When a crawler on a 30 mm rod reaches a fitting, this feeler must press a switch, and it must give way with less than 10 N. It covers the half of the rod on one side of the box's seam. Distances run from the rod's axis, which lies in the seam. Behind the feeler is a flat liner face with a slot for the rod, of 17 mm radius, centred 0.6 mm out. The feeler must meet whatever stands 0.5 mm or more beyond that slot but never scrape what passes it, and may come to rest flat on the liner. The switch plunger, 51 mm out, stands 1.5 mm above the liner's face, opens after 0.5 mm and bottoms after 2 mm. Two M3 screws, 83 mm out at ±7.5 mm, hold the feeler level with that face. Hands touch it, and it lives outdoors. Yearly need for this rod size: 40.

One piece can be feeler, lever and spring, so I cut it by laser from 0.8 mm spring steel 301 and bend it by 4°, 73 mm from the rod. Its tip then stands 73 × tan 4° = 5.1 mm off the liner. At the switch that is 22 × tan 4° = 1.5 mm: enough to open it, with 0.5 mm left before it bottoms.

The half ring is 5.5 mm wide. Its bore follows the liner's slot, 0.3 mm wider all round. The screws alone don't keep it there: their 3.4 mm holes give 0.2 mm of play each way, and at 7.5 mm from the middle that lets the ring swing 83 × 0.2 / 7.5 = 2.2 mm sideways, well into the slot's way. So the ring is centred before the screws are tightened: it is pressed flat on the liner and against a stepped half-round plug, of 17 mm radius in the slot and 17.2 mm in the ring. That leaves 0.2 to 0.4 mm between the slot's edge and the ring, which clears what passes and still meets what stands 0.5 mm out. The plug is a loose gauge, kept with the feelers for this rod size, since they need it each time they are fitted. The model still lacks this plug.

A window at the bend leaves two legs, each 2.5 mm wide, which do nearly all the bending. Laying the ring flat takes about 3 to 5 N at the rod's axis, with under 700 N/mm² in the legs, which this temper carries. The cut edges are tumbled for the hands.

CAD program (FreeCAD, mm):

```python
"""Drive bumper."""

import math
import FreeCAD as App
import Part
from FreeCAD import Vector

CLEAR = {3: 3.4, 4: 4.5, 5: 5.5, 6: 6.6}  # clearance holes
ROD_D = 30
BOX_Z = 120
SIDE_T = 10
LINER_GAP = 2
DRIVE_EASE = 0.6
BUMPER_T, BUMPER_EASE, BUMPER_RING, BUMPER_SPLIT, BUMPER_W, BUMPER_R = 0.8, 0.3, 5.5, 0.8, 24, 2  # its bore is wider than the liner's, and never scrapes the rod
BUMPER_BEND, BUMPER_ANGLE, BUMPER_BEND_R, BUMPER_LEG, BUMPER_LEG_L, BUMPER_END = 73, 4, 4, 2.5, 12, 87  # two legs are its spring; under 10 N lays it flat on the liner
BUMPER_SCREWS = [(83, s * 7.5) for s in (-1, 1)]  # their holes have play, so the ring is centred with a stepped plug before they are tightened


def outline(points):
    """A polygon; a third number rounds that corner."""
    tips = [Vector(p[0], p[1], 0) for p in points]
    corners = []
    for i, (x, y, *radius) in enumerate(points):
        tip = tips[i]
        if radius:
            r = radius[0]
            u = (tips[i - 1] - tip).normalize()
            v = (tips[(i + 1) % len(tips)] - tip).normalize()
            half = u.getAngle(v) / 2
            reach = r / math.tan(half)
            middle = tip + (u + v).normalize() * (r / math.sin(half) - r)
            corners.append((tip + u * reach, middle, tip + v * reach))
        else:
            corners.append((tip,))
    edges = []
    for i, corner in enumerate(corners):
        if len(corner) == 3:
            edges.append(Part.Arc(*corner).toShape())
        edges.append(Part.makeLine(corner[-1], corners[(i + 1) % len(corners)][0]))
    return Part.Face(Part.Wire(edges))


def arc(centre, start, end):
    """The shorter arc about a centre."""
    middle = centre + (start + end - centre * 2).normalize() * (start - centre).Length
    return Part.Arc(start, middle, end).toShape()


def bumper_outline(rod, ease):
    centre = Vector(ease, 0, 0)
    bore = rod / 2 + LINER_GAP + BUMPER_EASE
    rim = bore + BUMPER_RING
    w = BUMPER_W / 2

    # centres of the roundings at the split and at the neck
    x = BUMPER_SPLIT + BUMPER_T
    inner = Vector(x, math.sqrt((bore + BUMPER_T) ** 2 - (x - ease) ** 2), 0)
    outer = Vector(x, math.sqrt((rim - BUMPER_T) ** 2 - (x - ease) ** 2), 0)
    y = w + BUMPER_RING
    neck = Vector(ease + math.sqrt((rim + BUMPER_RING) ** 2 - y ** 2), y, 0)

    # where they meet the bore and the rim
    bore_end = centre + (inner - centre) * (bore / (bore + BUMPER_T))
    rim_start = centre + (outer - centre) * (rim / (rim - BUMPER_T))
    rim_end = centre + (neck - centre) * (rim / (rim + BUMPER_RING))

    split_in = Vector(BUMPER_SPLIT, inner.y, 0)
    split_out = Vector(BUMPER_SPLIT, outer.y, 0)
    neck_end = Vector(neck.x, w, 0)
    corner = Vector(BUMPER_END - BUMPER_R, w - BUMPER_R, 0)
    corner_start = Vector(corner.x, w, 0)
    corner_end = Vector(BUMPER_END, corner.y, 0)
    half = [
        arc(inner, bore_end, split_in),
        Part.makeLine(split_in, split_out),
        arc(outer, split_out, rim_start),
        arc(centre, rim_start, rim_end),
        arc(neck, rim_end, neck_end),
        Part.makeLine(neck_end, corner_start),
        arc(corner, corner_start, corner_end),
    ]
    end = Part.makeLine(corner_end, Vector(BUMPER_END, -corner.y, 0))
    other_half = [e.mirror(Vector(0, 0, 0), Vector(0, 1, 0)) for e in reversed(half)]
    bore_arc = Part.Arc(Vector(bore_end.x, -bore_end.y, 0), Vector(ease + bore, 0, 0), bore_end).toShape()
    face = Part.Face(Part.Wire(half + [end] + other_half + [bore_arc]))

    x1, x2 = BUMPER_BEND - BUMPER_LEG_L / 2, BUMPER_BEND + BUMPER_LEG_L / 2
    y = w - BUMPER_LEG
    openings = [outline([(x1, -y, BUMPER_R), (x2, -y, BUMPER_R), (x2, y, BUMPER_R), (x1, y, BUMPER_R)])]
    for sx, sy in BUMPER_SCREWS:
        openings.append(Part.Face(Part.Wire(Part.makeCircle(CLEAR[3] / 2, Vector(sx, sy, 0)))))
    return face.cut(openings).Faces[0]


rod = ROD_D
ease = DRIVE_EASE

slope, t = math.tan(math.radians(BUMPER_ANGLE)), BUMPER_T
inside = BUMPER_BEND + t * math.tan(math.radians(BUMPER_ANGLE / 2))
side = [(BUMPER_END, 0), (BUMPER_END, t), (inside, t, BUMPER_BEND_R), (0, t + inside * slope), (0, BUMPER_BEND * slope), (BUMPER_BEND, 0, BUMPER_BEND_R + t)]

profile = outline(side).rotated(Vector(0, 0, 0), Vector(1, 0, 0), 90)
strip = profile.translated(Vector(0, -BOX_Z / 2, 0)).extrude(Vector(0, BOX_Z, 0))
blank = bumper_outline(rod, ease).translated(Vector(0, 0, -SIDE_T)).extrude(Vector(0, 0, 2 * SIDE_T))
leaf = strip.common(blank).removeSplitter()

result = leaf
Part.show(result)
```
